A steel roller in front of the knee of a powered brace turns to and fro, slowly, on a fixed rod of ground 8 mm h6 shafting. It needs a bearing in each end. The roller is 12 mm across, with seats bored 10 mm wide and 9 mm deep. Between its end and the steel arm beside it there is 1.15 mm, and the two must not rub. The more heavily loaded end carries 1.3 kN during each rise from a chair, some twenty times a day. Nobody will oil it often. Eighty are needed a year.

Slow swinging under a high load suits a plain bronze bearing better than balls, which wouldn't fit between an 8 mm rod and a 10 mm seat anyway. Phosphor bronze against hardened shafting also tolerates a dry spell.

The barrel is 8 mm long, which stops it short of the seat's floor. With the flange, and less 0.3 mm for the countersink, the bore bears on 8.7 mm of rod, so 1.3 kN makes 1,300 / (8 × 8.7) = 19 MPa.

The outside is 10.04 mm, a light press in the 10 mm seat, with a 0.3 mm chamfer to start it. The bore is reamed to 8.05 mm to run freely on the rod, and its mouth is countersunk.

A flange 12 mm across and 1 mm thick matches the roller's outside and keeps its steel end off the arm, leaving 0.15 mm free. It is turned complete from bar.

The part in build123d (millimetres):

```python
"""Roller bush."""

from build123d import *

SHAFT_BORE = 8.05  # of the bushes that run on ground h6 shafting
BUSH_D, BUSH_PRESS, BUSH_CHAMFER = 10, 0.04, 0.3
ROLLER_D = 12
FLANGE_T, ROLLER_BUSH_L = 1, 8
EDGE = 0.3
ON_BASE = (Align.CENTER, Align.CENTER, Align.MIN)
HANGING = (Align.CENTER, Align.CENTER, Align.MAX)
seat = BUSH_D
reach = ROLLER_BUSH_L
flange = ROLLER_D

with BuildPart() as bush:
    Cylinder((seat + BUSH_PRESS) / 2, reach, align=ON_BASE)
    chamfer(bush.edges().group_by(Axis.Z)[-1], BUSH_CHAMFER)
    Cylinder(flange / 2, FLANGE_T, align=HANGING)
    with Locations(Pos(0, 0, -FLANGE_T) * Rot(180, 0, 0)):
        CounterSinkHole(SHAFT_BORE / 2, SHAFT_BORE / 2 + EDGE, counter_sink_angle=90)

result = bush.part
```
